- A fixed point on a robot's front deck, round which the crew loops a rope or strap by hand.
- Deck: painted aluminium plate, 15.9 mm thick, with one M8 thread right through it at the stud's place.
- Below: the edge of a chassis wall lies against the deck and closes the thread's lower end, so the fastener may reach no deeper than 15.9 mm.
- Above: a turning housing passes over this spot, 55 mm above the deck. Nothing may touch it, including the fastener.
- Beside: the nearest fixed part is 70 mm from the thread's axis.
- Rope or strap: up to 16 mm thick or wide; it must not slip off upward when it is pulled at a slant.
- Load: 1 kN sideways from a hand-tightened lashing.
- Outdoors, wet and gritty; the rope rubs on the surface.
- Needed: 40 a year.

A rope would soon rub through paint, so the stud is bare 303 stainless, which also turns well. It is a plain round part made in two chuckings.

The neck is 20 mm across and 18 mm high, enough for the 16 mm strap. The 28 mm head overhangs it by 4 mm all round and keeps the loop down. The whole stud is 30 mm high, 25 mm below the housing that passes over it. That is the least gap that ISO 13854 allows for a finger; a 40 mm stud would leave only 15 mm, which can crush one. A hand needs 100 mm, though, and even the bare deck is only 55 mm below the housing, which would also catch a rope that slants up under it. So the housing's drive must be switched off before anyone reaches for the stud, and stay off while such a rope is on it; a label has to say so. I ask the deck's designer for it: an engraved plate, 80 mm across the robot and 40 mm along it, centred 150 mm in front of the stud's axis, where the housing doesn't pass over it.

One M8 screw goes down the middle. Its head sinks into a counterbore 8.5 mm deep, so nothing catches the rope. An M8 × 35 screw then reaches 13.5 mm into the deck. With 1 kN at the top of the neck, the stud tips about its foot's edge with 18 N m. Over the foot's 9.5 mm radius inside its chamfer that adds 1.9 kN to the screw, well within what an M8 carries.

The model, in build123d:

```python
"""Lashing stud."""

from build123d import *

CLEAR = {3: 3.4, 4: 4.5, 5: 5.5, 6: 6.6, 8: 9, 10: 11}
COUNTERBORE = {3: 7, 4: 8.5, 5: 10.5, 6: 11.5, 8: 14.5, 10: 17.5}
LEAD_IN = 0.5
STUD_H = 30  # leaves a finger's 25 mm under the housing


def turned(start, outside, inside=()):
    """Revolves steps (diameter, to z) about Z, with a lead-in on each corner that is met from an end."""
    def side(steps, sign):
        sizes, points = [sign * d for d, _ in steps], []
        for k, (d, z1) in enumerate(steps):
            z0 = steps[k - 1][1] if k else start
            first, last = (LEAD_IN * (d > 0 and sizes[k] > max(rest, default=-999) + 2.9 * LEAD_IN) for rest in (sizes[:k], sizes[k + 1:]))
            points += [(d / 2 - sign * first, z0), (d / 2, z0 + first), (d / 2, z1 - last), (d / 2 - sign * last, z1)]
        return list(dict.fromkeys(points))
    points = side(outside, 1) + side(inside or [(0, outside[-1][1])], -1)[::-1]
    revolve(Face(Wire.make_polygon([(r, 0, z) for r, z in points])), Axis.Z)


with BuildPart() as p:
    turned(0, [(20, 18), (28, STUD_H)], [(CLEAR[8], STUD_H - 8.5), (COUNTERBORE[8], STUD_H)])

result = p.part
```
